Design the first rib outboard of the root in a tapered, film-covered wing panel. One serves each wing, so four are needed a year.

- Position: 335 mm from the panel's root. The chord there is 1,230 mm and shrinks by 0.15 mm for each millimetre outboard.
- Section: 13% deep, from 128 mm above the chord line to 42 below.
- Main spar: 60 mm carbon tube, 384 mm behind the panel's root leading edge and 48.4 mm up, square to the rib.
- Rear spar: 25 mm carbon tube, 943 mm behind the same datum and 30.2 mm up, crossing at 7.8°.
- A 2 mm nose shell and a 1 mm trailing-edge strip, 32 mm wide, must lie flush under the film.
- An aileron begins just outboard, so the rib runs full length to the trailing edge beside it.
- Load: 24 N of lift at 2 g, led into the main spar.
- Lightness comes first. Air down to -70 °C.

A load of 24 N spread over 1.2 m needs shape more than strength, so the rib is a truss in 6 mm rigid foam. Laser cutting makes it without tools, and the same piece turned over serves the other wing.

A flat cut has square edges, while the wing tapers about 0.9 mm in chord across the rib's thickness. The outline therefore takes the smaller, outboard section, and no edge stands proud under the film.

The main spar's hole is 60.3 mm. The rear spar crosses aslant, so its hole is a slot 26.4 mm long and 25.3 high.

Rims are 13 mm deep, or 10 in the tail, and struts 9 mm wide. The nose window has one diagonal, because lift is strongest there and pulls the nose up against the spar. Four diagonals stand between the spars. The shallow tail has a single opening behind the rear spar. Steps of 2.1 and 1.1 mm seat the nose shell and the edge strip.

The model, in CadQuery:

```python
"""Outer rib a."""

import math
import cadquery as cq

GLUE = 0.1
SEAT = 0.15
BLEND, BLEND_MOST = 0.42, 45  # share of its shorter side that rounds each corner of a wing section, and the longest such stretch
NOSE_T = 2
STRIP_T = 1
STRIP_W = 32
RIB_T, RIB_RIM, RIB_STRUT, RIB_TAIL = 6, 13, 9, 22
WING_FOIL = [(100, 0.12), (70, 7.2), (58, 8.85), (47, 9.9), (37, 10.4), (28, 10.2), (20, 9.4), (13.5, 8.1), (8, 6.4), (3.5, 4.3), (0, 1.5), (0, -0.9), (2.5, -2.3), (7, -3.15), (15, -3.4), (30, -2.75), (62, -1.1), (100, 0)]
WING_NOSE = (7.5, 12.5)
CHORD = 1280
MID_RISE = 2.3
OUTER_PITCH, OUTER_BAYS, OUTER_RISE, END_CHORD, END_NOSE = 335, 8, 3.2, 885, -30
OUTER_SPAN = OUTER_BAYS * OUTER_PITCH
PANEL_GAP = 8
SPAR_X, CENTRE_SPAR_Z = -0.3 * CHORD, 36
OUTER_SPAR = (60, 0.8)
REAR_SPAR = (25, 0.5)
MID_LAP = 300
OUTER_LAP = 200
MID_SPAR_Z = CENTRE_SPAR_Z + (MID_LAP / 2 + PANEL_GAP) * math.tan(math.radians(MID_RISE))
OUTER_SPAR_Z = MID_SPAR_Z + (OUTER_LAP / 2 + PANEL_GAP) * math.tan(math.radians(OUTER_RISE))
FIXED_TUBE_X = 35
FLAP_EDGE_T = 0.6
AILERON_CHORD = 255
TOP_SLOPE, BOTTOM_SLOPE = (math.atan2(b[1] - a[1], a[0] - b[0]) for a, b in (WING_FOIL[:2], WING_FOIL[:-3:-1]))
EDGE_WAY = cq.Vector(CHORD - END_CHORD + END_NOSE, OUTER_SPAN, 0).normalized()  # the outer panel's trailing edge
SWEEP = math.asin(EDGE_WAY.x)
WEDGE_WAY = cq.Vector(1, 0, math.tan((TOP_SLOPE + BOTTOM_SLOPE) / 2))
WEDGE_WAY = (WEDGE_WAY - EDGE_WAY * WEDGE_WAY.dot(EDGE_WAY)).normalized()
HINGE_START = cq.Vector(-CHORD, 0, FLAP_EDGE_T) + WEDGE_WAY * AILERON_CHORD


def foil(shape, chord, nose=0, least=None):
    """A wing section: its corners, and how far the arc at each reaches along the sides. A tapered panel keeps the arcs of its least chord."""
    corners = [cq.Vector(nose - chord * u / 100, chord * v / 100, 0) for u, v in shape]
    sides = [(b - a).Length * (least or chord) / chord for a, b in zip(corners, corners[1:])]
    return corners, [0, *(min(BLEND * p, BLEND * q, BLEND_MOST) for p, q in zip(sides, sides[1:])), 0]


def outer_section(y):
    return foil(WING_FOIL, CHORD + (END_CHORD - CHORD) * y / OUTER_SPAN, END_NOSE * y / OUTER_SPAN, END_CHORD)


def contour(section, start, stop, depth):
    """The ends of the straights of a section between two places, moved inward by depth."""
    corners, reach = section
    points = []
    for k in range(int(start), math.ceil(stop)):
        a, b = corners[k : k + 2]
        along = (b - a).normalized()
        inward = cq.Vector(along.y, -along.x, 0) * depth
        points.append((a + (b - a) * (start - k) if k <= start else a + along * reach[k]) + inward)
        points.append((a + (b - a) * (stop - k) if k + 1 >= stop else b - along * reach[k + 1]) + inward)
    return points


def heights(section, x):
    """The lower and the upper surface at x."""
    found = [a.y + (b.y - a.y) * (x - a.x) / (b.x - a.x) for a, b in zip(section[0], section[0][1:]) if min(a.x, b.x) <= x < max(a.x, b.x)]
    return min(found), max(found)


def sheet():
    """A workplane on the lower face of the rib."""
    return cq.Workplane("XY", origin=(0, 0, -RIB_T / 2))


def trace(path, points):
    """Straights joined by tangent arcs, from the first point on."""
    path = path.lineTo(points[1].x, points[1].y)
    for k in range(2, len(points), 2):
        path = path.tangentArcPoint(points[k], relative=False).lineTo(points[k + 1].x, points[k + 1].y)
    return path


def band(section, places, top, under):
    """A strip along a section, between two depths below its surface."""
    outer, inner = contour(section, *places, top), contour(section, *places, under)[::-1]
    path = trace(sheet().moveTo(outer[0].x, outer[0].y), outer)
    return trace(path.lineTo(inner[0].x, inner[0].y), inner).close().extrude(RIB_T)


def window(points, radius=4):
    """An opening in a truss whose struts have these middle lines."""
    turn = sum(a[0] * b[1] - b[0] * a[1] for a, b in zip(points, points[1:] + points[:1]))
    return (
        sheet()
        .polyline(points if turn > 0 else points[::-1])
        .close()
        .offset2D(-RIB_STRUT / 2, "intersection")
        .extrude(RIB_T)
        .edges("|Z")
        .fillet(radius)
    )


def truss(section, front, rear, count, rim=RIB_RIM):
    """The openings of one stretch of a rib: a single four-sided one, or triangles between that many diagonals."""
    steps = [front + (rear - front) * k / max(count, 1) for k in range(max(count, 1) + 1)]
    nodes = [((x, heights(section, x)[0] + rim - RIB_STRUT / 2), (x, heights(section, x)[1] - rim + RIB_STRUT / 2)) for x in steps]
    if not count:
        return [window([*nodes[0], *nodes[1][::-1]])]
    zigzag = [nodes[0][1], *(pair[k % 2] for k, pair in enumerate(nodes)), nodes[-1][1 - count % 2]]
    return [window(zigzag[k : k + 3]) for k in range(count + 1)]


def seat(size):
    """The hole that a tube is bonded in."""
    return size[0] + 2 * SEAT


def hinge_line(x, panel_y):
    """Where a line along the aileron's hinge crosses a station of the outer panel."""
    start = HINGE_START + WEDGE_WAY * x
    return start + EDGE_WAY * ((panel_y - start.y) / EDGE_WAY.y)


y = OUTER_PITCH
section = outer_section(y + RIB_T / 2)
rear_spar = hinge_line(FIXED_TUBE_X, y)
corners, sides = section[0], len(section[0]) - 1
nose, collar, edge = corners[10].x, OUTER_SPAR[0] / 2 + RIB_RIM - 3, corners[0].x
behind = rear_spar.x - REAR_SPAR[0] / 2 - 8
lap = (STRIP_W + GLUE) / (corners[-1] - corners[-2]).Length

# the section, stepped for the nose shell and the trailing-edge strip
points = contour(section, 0, sides, 0)
result = (
    trace(sheet().moveTo(points[0].x, points[0].y), points)
    .close()
    .extrude(RIB_T)
    .cut(band(section, (WING_NOSE[0] - 0.01, WING_NOSE[1] + 0.01), -1, NOSE_T + GLUE))
    .cut(band(section, (sides - lap, sides), -1, STRIP_T + GLUE))
    .cut(sheet().center(edge + RIB_TAIL - CHORD / 2, 0).rect(CHORD, CHORD).extrude(RIB_T))
)

openings = truss(section, SPAR_X - collar, 2 * rear_spar.x - behind, max(round((SPAR_X - collar - behind) / 125), 1))
openings += truss(section, SPAR_X + collar, nose - 80, 1)  # the nose of a foam rib has a diagonal, which the lift pulls on
openings += truss(section, behind, (behind + edge) / 2 + 10, 0, rim=10)
for opening in openings:
    result = result.cut(opening)

# the spar, and the rear tube that crosses the rib at an angle
skew_length = seat(REAR_SPAR) / math.cos(SWEEP) + RIB_T * math.tan(SWEEP)
result = result.cut(sheet().center(SPAR_X, OUTER_SPAR_Z).circle(seat(OUTER_SPAR) / 2).extrude(RIB_T))
result = result.cut(sheet().center(rear_spar.x, rear_spar.z).slot2D(skew_length, seat(REAR_SPAR)).extrude(RIB_T))
```
